In an oil-filled tap switch, a loose copper ring is pressed outward against two fixed contacts. The plunger passes the spring's force to the ring and keeps the ring at its height. Distances count outward from the mouth of the plunger's guide.

- Guide: a 7 mm bore in a thermoset post. The spring, 6.4 mm outside, presses with about 16 N and ends at -15.5 mm in the rest position.
- Ring: 36 mm bore with a groove 3 mm wide and 0.8 mm deep. At rest the groove's floor is about 4.7 mm out.
- The ring moves 1.3 mm inward as it climbs over a contact, and turns as it goes. Stops limit it to 2 mm inward and 1 mm outward.
- No current passes through the plunger.
- Hot oil; one plunger for each of the three phases, 1,800 a year.

Two diameters do the two jobs. The shank is 6.9 mm, which slides in the 7 mm guide, and its flat tail gives the 6.4 mm spring a full seat. The nib is 2.8 mm across and enters the ring's 3 mm groove, so the ring can turn but can shift only 0.1 mm either way in height.

The nib is 2 mm long against a groove 0.8 mm deep. It therefore bears on the groove's floor, and the shank's shoulder stays clear of the ring's bore.

Overall the plunger is 20.1 mm long. At rest 15.5 mm of shank is guided, and 14.5 mm at full outward travel, twice its diameter, so it does not tilt and jam. Pushed fully in, its shoulder still stands 0.6 mm out of the guide. Brass C360 is turned from bar, with small chamfers on the shank's ends.

The model, in CadQuery:

```python
"""Contact plunger. Along z from its spring's inner end, 26 mm inside the guide's mouth; its nib runs in the ring's groove."""

from math import cos, radians, sin, sqrt
import cadquery as cq

TAP_STEP = 17
CONTACT_R = 68
CONTACT_D = 12
ROLLER_D = 40
ROLLER_T = 2
ROLLER_GROOVE = 0.8
ROLLER_IN, ROLLER_OUT = 2, 1  # their radial travel
PLUNGER_D = 7
PLUNGER_GUIDE = 15.5
NIB_D = 2.8
NIB_L = 2
POST_W = 16
CONTACT_SPRING = dict(wire=0.8, outer=6.4, active_coils=5, free_length=14, fitted_length=10.5)
ROLLER_X = CONTACT_R * cos(radians(TAP_STEP / 2)) - sqrt(((ROLLER_D + CONTACT_D) / 2) ** 2 - (CONTACT_R * sin(radians(TAP_STEP / 2))) ** 2)
ROLLER_BORE = ROLLER_D - 2 * ROLLER_T
POST_X = (ROLLER_X + ROLLER_OUT - ROLLER_BORE / 2, ROLLER_X - ROLLER_IN + sqrt(ROLLER_BORE**2 - POST_W**2) / 2)  # its back and its corners stop the ring
SPRING_X = POST_X[1] - PLUNGER_GUIDE - CONTACT_SPRING["fitted_length"]
EDGE = 0.5

r, nib, tail = PLUNGER_D / 2 - 0.05, NIB_D / 2, CONTACT_SPRING["fitted_length"]
tip = ROLLER_X - SPRING_X + sqrt((ROLLER_BORE / 2 + ROLLER_GROOVE) ** 2 - nib**2)
shoulder = tip - NIB_L

result = (
    cq.Workplane("XZ")
    .polyline([
        (0, tail),
        (r - EDGE / 2, tail),
        (r, tail + EDGE / 2),
        (r, shoulder - EDGE),
        (r - EDGE, shoulder),
        (nib, shoulder),
        (nib, tip),
        (0, tip),
    ])
    .close()
    .revolve(360, (0, 0, 0), (0, 1, 0))
)
```
